A round robot base has a scanner looking out through a slot, and this part closes the front half of the slot from above and carries the curved ABS rim over it. Measured from the base's axis, with y to the rear and heights from the floor, the rim has an inner radius of 249.5 mm and runs from 241 to 280 mm high; with its sensors it weighs 0.2 kg. The part hangs on M4 hexagon spacers of any stock length, with 8 mm studs, from a steel deck whose underside is at 274 mm, at x ±134, y −175 and x ±233, y 18. Two 20 mm posts at x ±122, y −80 and a 32 mm cable way at x 0, y −76 pass through. The scanner's top is at 238 mm, and a removable rear half begins at y 28.5. We need 100 a year.

The part is a flat plate with an edge to glue a rim to, so I rout it from ABS sheet, the rim's own material, and paint it with the rim. A laser would melt and char the edge that is to be glued, and ABS gives off toxic fumes under it, hydrogen cyanide among them. No mould or die is needed.

The edge radius is 249.4 mm, which leaves a 0.1 mm glue line. The thickness is 8 mm: it gives the rim a broad glued land, takes the full length of the M4 studs as thread, and leaves 274 − 241 − 8 = 25 mm, a stock spacer length. The underside is level with the rim's lower edge, 3 mm above the scanner.

The post holes are 22 mm, so the plate drops over the posts with 1 mm all round. The cable hole matches the 32 mm way. The rear edge is straight at y 27.5, so the rear half can slide away without touching it.

CAD program (build123d, mm):

```python
"""Slot ceiling front. z = 0 is its underside, 241 mm above the floor; x and y count from the base's axis.
With way = -1 the program draws this front half, which carries the rim; 1 would draw the rear half, slotted to slide off the rear posts."""

import math
from collections import namedtuple
from functools import cache
from types import SimpleNamespace
from build123d import *

REAMER_RUN_OUT = 0.7  # drilled past a reamer
BOND = 0.1  # glue line between the plate and the rim
PITCH = {2: 0.4, 2.5: 0.45, 3: 0.5, 4: 0.7, 5: 0.8, 6: 1, 8: 1.25, 10: 1.5}  # ISO 261 coarse
BASE_R = 252.5
DRUM_WALL = 3
DRUM_INSIDE = BASE_R - DRUM_WALL
SLOT_CEILING_THICK = 8
DECK_HANGERS = [(134, -175), (-134, -175), (233, 18), (-233, 18), (233, 38), (-233, 38), (0, 235)]
POSTS, POST_D, RISER_AT, RISER_BORE = [(122, -80), (-122, -80), (132, 177), (-132, 177)], 20, (0, -76), 32  # two front and two rear posts, and the cable way (riser)
CEILING_SEAM_Y = 28


def turned(profile, arc=360):
    """An outline of (r, z) revolved about Z."""
    with BuildPart() as body:
        with BuildSketch(Plane.XZ):
            Polygon(*profile, align=None)
        revolve(axis=Axis.Z, revolution_arc=arc)
    return body.part


def facing(origin, normal, x_dir=None):
    """A place whose Z is the given normal."""
    return Location(Plane(origin, x_dir=x_dir or ((0, 1, 0) if abs(normal[0]) == 1 else (1, 0, 0)), z_dir=normal))


UP = (0, 0, 1)


def on_level(points, z, normal=UP):
    return [facing((x, y, z), normal) for x, y in points]


Drilling = namedtuple("Drilling", "place d depth through tap tap_depth sink counterbore reamed flat", defaults=(True, 0, 0, 0, None, False, False))


def tapped(places, size, length, through=False):
    """Tapped holes for screws that go in by length."""
    run_out = 0 if through else math.ceil(16 * PITCH[size]) / 10
    return [Drilling(place, size - PITCH[size], length + 2 * run_out, through, size, length + run_out) for place in places]


@cache
def hole_room(d, depth, through, tap, tap_depth, sink, counterbore, reamed, flat):
    r = (tap or d) / 2
    mouth = [(r, 0.01)]
    if sink:
        mouth = [(sink / 2 + 0.01, 0.01), (r, r - sink / 2)]
    if counterbore:
        mouth = [(counterbore[0] / 2, 0.01), (counterbore[0] / 2, -counterbore[1]), (r, -counterbore[1])]
    if through or flat:
        return turned([(0, 0.01), *mouth, (r, -depth), (0, -depth)])
    if reamed:
        tap_depth, depth, d = depth, depth + REAMER_RUN_OUT, d - 0.2
    thread_end = [(r, -tap_depth), (d / 2, -tap_depth)] if tap_depth else []
    return turned([(0, 0.01), *mouth, *thread_end, (d / 2, -depth), (0, -depth - 0.3 * d)])


def drill(holes):
    """Cuts the holes from the part that is being built."""
    add([hole.place * hole_room(*hole[1:]) for hole in holes], mode=Mode.SUBTRACT)


def noted(part, **features):
    """Keeps a piece's profile, holes and blank with it, for the programs that make it."""
    part.features = SimpleNamespace(**{"holes": [], **features})
    return part


def plate_piece(sketch, thickness, holes=()):
    """A flat piece that stands on z = 0."""
    with BuildPart() as piece:
        extrude(sketch, amount=thickness, dir=UP)
        if holes:
            drill(holes)
    return noted(piece.part, flat=sketch.face(), thickness=thickness, holes=holes)


def hanger_points(way):
    return [(x, y) for x, y in DECK_HANGERS if way * (y - CEILING_SEAM_Y) > 0]


way = -1

with BuildSketch() as plate:
    Circle(DRUM_INSIDE - BOND)
    with Locations(POSTS):
        Circle(POST_D / 2 + 1, mode=Mode.SUBTRACT)
    with Locations(RISER_AT):
        Circle(RISER_BORE / 2, mode=Mode.SUBTRACT)
    with Locations((0, CEILING_SEAM_Y + way * (BASE_R + 0.5))):
        Rectangle(2 * (BASE_R if way < 0 else DRUM_INSIDE - 4.5), 2 * BASE_R, mode=Mode.INTERSECT)
    if way > 0:
        with Locations([(x, y / 2) for x, y in POSTS[2:]]):
            Rectangle(POST_D + 2, POSTS[2][1], mode=Mode.SUBTRACT)

result = plate_piece(plate.sketch, SLOT_CEILING_THICK, tapped(on_level(hanger_points(way), SLOT_CEILING_THICK), 4, SLOT_CEILING_THICK, through=True))
```
